The shutter for a microscope's arc light is a sheet that is pulled 28 mm out of the stand's right flank to shut, and it needs a handle on its tongue. The tongue is 3 mm thick, 10 mm high and 11 mm long, and with the shutter open its end lies 3 mm inside the flank; measured from the tongue's middle, a fixed cover runs along the handle's path 3.45 mm to the rear, and screw heads on that cover leave 13 mm free above and below. Fingers pull and push with 10 N, sometimes in gloves wet with 70% ethanol, and one handle goes on each of the 400 microscopes built a year.

The handle must be caught by a fingertip when the shutter is fully in, although a cover passes close behind it. It is 16 mm long and 16 mm high, and reaches 3 mm out of the flank in that position. A lip at its outer end stands 1.5 mm further up and down, for the finger to pull on.

The thickness lies mostly in front of the tongue: 4.8 mm of material there, but 1.4 mm behind. With the tongue centred in its pocket, the rear face is 3.15 mm from the tongue's middle and passes the cover with 0.3 mm to spare. That is too little to rely on: the pocket's play can take 0.25 mm of it, and a powder print may be 0.3 mm out. So the handle must be glued on with the pocket's rear wall pressed against the tongue, which puts the rear face 1.5 + 1.4 = 2.9 mm from the tongue's middle and leaves 0.55 mm.

A pocket 10.5 × 3.5 mm and 10 mm deep takes the tongue, with 0.25 mm above and below and 0.5 mm in front for a gap-filling epoxy. The broad front face alone carries 10 N / (10 × 10 mm²) = 0.1 MPa.

Printed in PA12 powder, the blind pocket and the lip need no tool, which suits 400 a year.

The model, in FreeCAD:

```python
"""Shutter knob, drawn in its place with the shutter open.

The origin is the microscope's optical axis at bench level; X points out of the right flank, Y to the rear and Z up.
The flank is at x = 69; the tongue ends at x = 66, and its middle is at y = 32.55, z = 239.
"""

import FreeCAD as App
import Part
from FreeCAD import Vector


def block(x, y, z, r=0):
    """A box between limits, its edges along X rounded."""
    box = Part.makeBox(x[1] - x[0], y[1] - y[0], z[1] - z[0], Vector(x[0], y[0], z[0]))
    if r:
        box = box.makeFillet(r, [e for e in box.Edges if e.BoundBox.XLength > 1])
    return box


part = block((56, 72), (26, 35.7), (231, 247), 2)
part = part.fuse(block((70, 72), (26, 35.7), (229.5, 248.5), 2)).removeSplitter()
part = part.cut(block((56, 66), (30.8, 34.3), (233.75, 244.25)))

result = part
Part.show(result)
```
